This head draws liquid from 96 wells at once through one hose. Origin on its underside, mm; y back, z up.

A plate 69.8 x 121.8 x 8, centred at (0,-81), is bonded in flush from below. Its needles open upward in eight rows, x=±4.5 to ±31.5 every 9, y=-135.5 to -36.5, on ridges 2 wide, 1 high. Every row must be brushable from the front; use M6 screw plugs, 22 long, stem 4.3, with O-rings. The hose tail, M10x1, enters from the left at y=-29. A 4 mm guard pin hangs at (-50,-146).

An arm, 24 wide at x=-7, lies under the head from y=-10 back, its top at z=10 plus a 0.2 shim. M4 screws at y=0/30 pass through steel sleeves, 9.06 across, with flanges 10.8 x 1.

Room: x -57 to 41, y up to 48. Its weight may land on the needles, so keep it light. Buffer, bleach, alcohol. 200 a year.

Bleach and alcohol together point to PVC, which also cements to the needle plate. I mill it, 94 x 208 x 19 mm.

Each row gets a channel 4 mm wide, cut from below to z = 13, so 5 mm remain above the plate. The ridges pass inside it. A cross channel 10 mm wide joins the rows at y = -29, straight in line with the hose. The hose's hole reaches down to z = 5, 3 mm below the channels' floor, so waste runs off that floor.

At the front, 4.4 mm bores lead into the channels behind M6 threads 11 mm deep. The front face lies 22 mm ahead of the channels, so each plug ends just where its channel begins.

The arm enters a slot 24.4 mm wide and 10.2 mm deep, open at the back. Above it, 11 mm counterbores 5 mm deep take the sleeves' flanges and the screw heads, and the sleeves are pressed into the 3.8 mm that remain. The guard pin has a hole 9.5 mm deep.

The part in CadQuery (millimetres):

```python
"""Suction head."""

import cadquery as cq

PITCH = {3: 0.5, 4: 0.7, 6: 1, 10: 1, 12: 1}  # ISO 261; M10 and M12 are fine
DRILL_POINT = 0.3  # length of a 118 degree point, in diameters
LEAD_IN = 0.5
WELL_PITCH = 9
ROWS = 8
SUCTION_SIDES = (-54, 40)
HEAD_FRONT, HEAD_BACK, HEAD_T, HEAD_CORNER, HEAD_EDGE = -161, 47, 19, 2, 1
HEAD_SCREW_Y, HEAD_BORE, HEAD_BORE_DEEP = (0, 30), 11, 5
SLEEVE_D = 9
ROW_X = [(k - (ROWS - 1) / 2) * WELL_PITCH for k in range(ROWS)]
NEEDLE_PLATE = (-35, 35, -142, -20)
NEEDLE_PLATE_T = 8
GROOVE_WIDE, GROOVE_TOP, GROOVE_FRONT = 4, 13, -139  # about the section of the plugs' bores: a head holds 20 ml
CROSS_Y, CROSS_WIDE, HEAD_PORT_Z = -29, 10, 9.5  # the hose's bore reaches below the channels' floor
PLUG_Z, PLUG_BORE, PLUG_THREAD, PLUG_TAP_DEEP = 11, 4.4, 6, 11
PLUG_L = GROOVE_FRONT - HEAD_FRONT
PLUG_HEAD = 7
GUARD_PIN = (-50, -146)
GUARD_PIN_DEEP = 9.5
GUARD_HOLE = 4.1
ARM_WIDE = 24
ARM_T = 10
ARM_FRONT = -10
SHIM = (6.1, 20, 0.2)  # one at each head screw, chosen to level the needle tips over the plate, and bonded to the arm
ARM_SLOT_FRONT, ARM_SLOT_PLAY, ARM_SLOT_DEEP = ARM_FRONT - 4, 0.4, ARM_T + SHIM[2]
BARB_THREAD = 10


def pocket(x0, x1, y0, y1, r, depth, lead_in=0):
    """The room of a pocket sunk into the underside."""
    plane = cq.Workplane("XY", origin=((x0 + x1) / 2, (y0 + y1) / 2, 0))
    wide, high = x1 - x0, y1 - y0
    room = plane.placeSketch(cq.Sketch().rect(wide, high).vertices().fillet(r)).extrude(depth)
    if lead_in:
        mouth = cq.Sketch().rect(wide + 2 * lead_in, high + 2 * lead_in).vertices().fillet(r + lead_in)
        room = room.union(
            cq.Workplane("XY", origin=plane.plane.origin.toTuple()).placeSketch(mouth).extrude(lead_in, taper=45)
        )
    return room


def turned(*profile):
    """A solid of revolution about z from (radius, z) corners."""
    return cq.Workplane("XZ").polyline(profile).close().revolve(360, (0, 0, 0), (0, 1, 0)).val()


def drilled(d, depth):
    """A blind hole with the drill's point."""
    return turned((0, 0), (d / 2, 0), (d / 2, -depth), (0, -depth - DRILL_POINT * d))


def seat(d, depth):
    """A drilled or reamed hole with a lead-in, for a pin, magnet or pilot."""
    return turned((0, 0), (d / 2 + LEAD_IN, 0), (d / 2, -LEAD_IN), (d / 2, -depth), (0, -depth - DRILL_POINT * d))


def placed(tool, plane, points=((0, 0),)):
    """The tool at each point of a plane, its z along the plane's normal."""
    return cq.Workplane(plane).pushPoints(points).eachpoint(lambda loc: tool.moved(loc), True)


HEAD_PORT_THREAD, HEAD_PORT_END = 9, ROW_X[-1] - 3
MIDDLE = sum(SUCTION_SIDES) / 2
CROSS_LONG = ROW_X[-1] - ROW_X[0] + GROOVE_WIDE
GROOVE_BACK = CROSS_Y + GROOVE_WIDE / 2
ARM_SLOT_WIDE = ARM_WIDE + ARM_SLOT_PLAY
PLUG_MOUTHS = [(x, 0) for x in ROW_X]

front = cq.Plane(origin=(0, HEAD_FRONT, PLUG_Z), xDir=(1, 0, 0), normal=(0, -1, 0))
port = cq.Plane(origin=(SUCTION_SIDES[0], CROSS_Y, HEAD_PORT_Z), xDir=(0, 1, 0), normal=(-1, 0, 0))
guard = cq.Plane(origin=(*GUARD_PIN, 0), xDir=(1, 0, 0), normal=(0, 0, -1))

# The origin is on the underside, in line with the middle of the needles
block = (
    cq.Workplane("XY", origin=(SUCTION_SIDES[0], HEAD_FRONT, 0))
    .box(SUCTION_SIDES[1] - SUCTION_SIDES[0], HEAD_BACK - HEAD_FRONT, HEAD_T, centered=False)
    .edges("|Z")
    .fillet(HEAD_CORNER)
    .faces(">Z")
    .edges()
    .chamfer(HEAD_EDGE)
)

# needle plate's recess and the channels above it
block = block.cut(pocket(*NEEDLE_PLATE, 4, NEEDLE_PLATE_T, LEAD_IN))
block = block.cut(
    pocket(
        -CROSS_LONG / 2,
        CROSS_LONG / 2,
        CROSS_Y - CROSS_WIDE / 2,
        CROSS_Y + CROSS_WIDE / 2,
        GROOVE_WIDE / 2,
        GROOVE_TOP,
    )
)
block = block.cut(
    cq.Workplane("XY")
    .pushPoints([(x, (GROOVE_FRONT + GROOVE_BACK) / 2) for x in ROW_X])
    .slot2D(GROOVE_BACK - GROOVE_FRONT, GROOVE_WIDE, 90)
    .extrude(GROOVE_TOP)
)

# arm's slot and screws
block = block.cut(
    pocket(
        MIDDLE - ARM_SLOT_WIDE / 2,
        MIDDLE + ARM_SLOT_WIDE / 2,
        ARM_SLOT_FRONT,
        HEAD_BACK + 10,
        3.5,
        ARM_SLOT_DEEP,
        LEAD_IN,
    )
)
block = (
    block.copyWorkplane(cq.Workplane("XY", origin=(0, 0, HEAD_T)))
    .pushPoints([(MIDDLE, y) for y in HEAD_SCREW_Y])
    .cboreHole(SLEEVE_D, HEAD_BORE, HEAD_BORE_DEEP)
)

# plugs' threads and bores
plug_drill = drilled(PLUG_THREAD - PITCH[PLUG_THREAD], PLUG_TAP_DEEP + 3 * PITCH[PLUG_THREAD])
block = block.cut(placed(plug_drill, front, PLUG_MOUTHS))
block = block.cut(placed(drilled(PLUG_BORE, PLUG_L + GROOVE_WIDE / 2), front, PLUG_MOUTHS))
block = (
    block.copyWorkplane(cq.Workplane(front))
    .pushPoints(PLUG_MOUTHS)
    .cskHole(PLUG_THREAD, PLUG_HEAD, 90, PLUG_TAP_DEEP)
)

# hose's port
port_drill = drilled(BARB_THREAD - PITCH[BARB_THREAD], abs(SUCTION_SIDES[0]) - HEAD_PORT_END)
block = block.cut(placed(port_drill, port))
block = block.cut(cq.Workplane(port).circle(BARB_THREAD / 2).extrude(-HEAD_PORT_THREAD))

# guard's pin
block = block.cut(placed(seat(GUARD_HOLE, GUARD_PIN_DEEP), guard))

result = block
```
